The sheet-metal battery cover on a slope mower is held at its front by a bulkhead. Its rear needs a support too, and that is this part; one per machine, 300 a year.

It straddles a steel channel 250 mm wide. Heights are from the channel's top, widths from its middle:

- each side of the channel has two M6 threads, at −18 and −48;
- the underside of the cover's top sheet is at +235.5;
- the cover takes two M6 screws from above, at ±106, in the same cross-plane as the side threads. Nobody can reach a nut underneath.

Someone leaning on the cover puts 250 N on this support. On a 45° bank its share of the cover's weight pulls sideways with 20 N. Batteries stand close in front. Close behind, a 25 mm shaft crosses the channel, its axis at −42 and 28 mm from the plane of the side threads. Damp and some acid vapour are to be expected.

Two legs and a crossbar in one plane make a hoop of flat bar: S235, 25 × 4 mm, bent twice and drilled. It needs no welding and no cut blank.

The inside width is 250 mm, so the legs lie flat on the channel. The top's upper face is at 235.5 mm, right under the cover. Each leg has two 6.6 mm holes 30 mm apart, which keep it from swinging.

Leaning near the cover screws puts 125 N on each, 19 mm from the leg: 2.4 N m, or about 55 MPa beside the hole. But the cover lies on the whole crossbar, and a hand in the middle puts all 250 N there. Even with the legs' help that is 250 N × 254 mm / 6 = 10.6 N m, or about 160 MPa, and S235 yields at 235 MPa. This sets the thickness: a 3 mm bar would see about 280 MPa there and could stay bent. It can't be made wider instead, as the shaft passes 3 mm behind the legs. The sideways pull gives 10 N × 254 mm = 2.5 N m at each leg's upper screw, or about 52 MPa in what the hole leaves. A hard sideways blow would bend the legs; the bulkhead must take that.

Two 8.7 mm holes in the top hold M6 clinch nuts, since no spanner gets underneath.

Black paint keeps damp and acid vapour off the steel; the nuts' threads stay free of it.

CAD program (OpenSCAD, mm):

```openscad
// Cover stay. z = 0 lies 248 mm below the channel's top; y = 0 is the channel's middle.

$fn = 96;
eps = 0.01;

SIDES = [-1, 1];
CLEAR = 6.6;  // M6 clearance holes
CLINCH_HOLE = 8.7;  // M6 clinch nuts
SPINE_W = 250;
COVER_T = 1.5;
COVER_TOP = 485;
COVER_SCREW_Y = 106;
STAY = [25, 4];  // width, thickness
SIDE_SCREW_Z = 230;
STAY_SCREW_Z = [SIDE_SCREW_Z, SIDE_SCREW_Z - 30];

STAY_TOP = COVER_TOP - COVER_T - STAY[1];
STAY_BOTTOM = STAY_SCREW_Z[1] - 10;

// A rectangle about x = 0 from bottom to top, its upper corners rounded.
module arch(width, bottom, top, r) {
    hull() {
        for (s = SIDES)
            translate([s * (width / 2 - r), top - r])
                circle(r);
        translate([-width / 2, bottom])
            square([width, top - r - bottom]);
    }
}

// The section of the folded sheet; inside radius t.
module folded(t) {
    difference() {
        arch(SPINE_W + 2 * t, STAY_BOTTOM, STAY_TOP + t, 2 * t);
        arch(SPINE_W, STAY_BOTTOM - eps, STAY_TOP, t);
    }
}

module cover_stay() {
    w = STAY[0];
    t = STAY[1];
    difference() {
        rotate([90, 0, 90])
            linear_extrude(height = w, center = true)
                folded(t);
        for (z = STAY_SCREW_Z)
            translate([0, 0, z])
                rotate([90, 0, 0])
                    cylinder(d = CLEAR, h = SPINE_W + 2 * t + 2 * eps, center = true);
        for (s = SIDES)
            translate([0, s * COVER_SCREW_Y, STAY_TOP - eps])
                cylinder(d = CLINCH_HOLE, h = t + 2 * eps);
    }
}

cover_stay();
```
